A motor's front bearing has to be held in its shield from behind, against 700 N of rearward thrust. Stations run rearwards from the mounting face.

The bearing is 90 mm across and its rear face is at 40; only its outer ring, down to 75 mm, may be touched. The shield's hub ends at 34.75. Four M4 screws come through it from the front on a 99 circle at 45° and every quarter; their tips reach 46.5. The hub also has a 4.2 mm hole, 6.5 deep, on that circle at 0°.

This piece goes onto the shaft before the bearing. The shield is pushed on before the rotor goes into its housing, so a hand still reaches the piece from the side; but the hub hides its threads, and the screws must find them. A rotor ring 98 across starts at 52, and the winding leaves 113 mm of diameter. 2,000 a year.

The difficulty is that the threads are out of sight, so a cup and a pin place the ring. A cup of 90.2 mm bore and 5 mm depth slips over the bearing and centres it. The ring spans 35 to 49, so it can slide back only 3 mm before it meets the rotor, and the cup never leaves the bearing. A 4 mm dowel pressed into a reamed hole, and left 5 mm proud, enters the shield's hole and lines up the threads. It does not find that hole by itself: the fitter turns the ring by its rim until the pin drops in, and only then puts in the screws.

Those are four M4 threads right through. The screws engage 11.5 mm, and 700 N is only 175 N each.

The cup's floor bears on the outer ring from 80 mm outwards. A gap of 0.25 mm to the hub makes sure that the screws clamp the bearing and not the shield.

At 108 mm outside, 2.5 mm of metal remains beyond each thread and 2.4 mm inside it. S355 is turned from tube, tapped, reamed and zinc plated.

The model, in build123d:

```python
"""Bearing retainer. Its cup centres it on the bearing, and its pin clocks it to the shield.
z = 0 is its front face, at station 35; z runs rearwards."""

from math import atan2, copysign, tan
from build123d import *

LEAD_IN = 0.5
PIN_GRIP = 0.02  # dowel pins in their reamed holes
FRONT_BEARING = (40, 90, 23)
RETAINER_D = 108
RETAINER_BORE = 80
RETAINER_T = 14
CUP_PLAY, CUP_DEPTH = 0.2, 5  # the retainer's cup lies over the bearing, deeper than the rotor ring lets it slide back
RETAINER_SCREW = 4
RETAINER_PCD = 99
RETAINER_PIN = (4, 12)
CUT = Mode.SUBTRACT


def corners(points):
    """Where each corner of a closed outline is entered and left, and its radius, positive in a left turn."""
    found = []
    for before, corner, after in zip([points[-1], *points], points, [*points[1:], points[0]]):
        here, radius = Vector(*corner[:2]), corner[2] if len(corner) > 2 else 0
        a, b = (here - Vector(*before[:2])).normalized(), (Vector(*after[:2]) - here).normalized()
        turn = atan2(a.cross(b).Z, a.dot(b))
        reach = radius * abs(tan(turn / 2))
        found.append((here - a * reach, here + b * reach, copysign(radius, turn)))
    return found


def outline(points, plane=Plane.XY):
    """A closed outline; a point's third number rounds that corner."""
    turns = corners(points)
    with BuildSketch(plane) as sketch:
        with BuildLine():
            add([Edge.make_line(a[1], b[0]) for a, b in zip(turns, [*turns[1:], turns[0]])]
                + [Edge.make_tangent_arc(start, Vector(*p[:2]) - start, end) for p, (start, end, radius) in zip(points, turns) if radius])
        make_face()
    return sketch.sketch


def half_section(points):
    """The (radius, z) section of a round piece."""
    return outline(points, Plane.XZ)


def inside_of(profile):
    """The section of what lies between a profile and the axis."""
    return half_section([*profile, (0, profile[-1][1]), (0, profile[0][1])])


def ring(bore, outside, z0, z1, edge=0):
    """The section of a ring, with its edges broken."""
    r0, r1 = bore / 2, outside / 2
    if not edge:
        return half_section([(r0, z0), (r1, z0), (r1, z1), (r0, z1)])
    return half_section([(r0 + edge, z0), (r1 - edge, z0), (r1, z0 + edge), (r1, z1 - edge), (r1 - edge, z1), (r0 + edge, z1), (r0, z1 - edge), (r0, z0 + edge)])


CUP_R = (FRONT_BEARING[1] + CUP_PLAY) / 2
RETAINER_CUP = [(CUP_R + LEAD_IN, 0), (CUP_R, LEAD_IN), (CUP_R, CUP_DEPTH), (RETAINER_BORE / 2 - 1, CUP_DEPTH)]

with BuildPart() as retainer:
    revolve(ring(RETAINER_BORE, RETAINER_D, 0, RETAINER_T, LEAD_IN), Axis.Z)
    revolve(inside_of(RETAINER_CUP), Axis.Z, mode=CUT)
    with PolarLocations(RETAINER_PCD / 2, 4, 45):
        Hole(RETAINER_SCREW / 2)
    with Locations((RETAINER_PCD / 2, 0)):
        Hole((RETAINER_PIN[0] - PIN_GRIP) / 2)

result = retainer.part
```
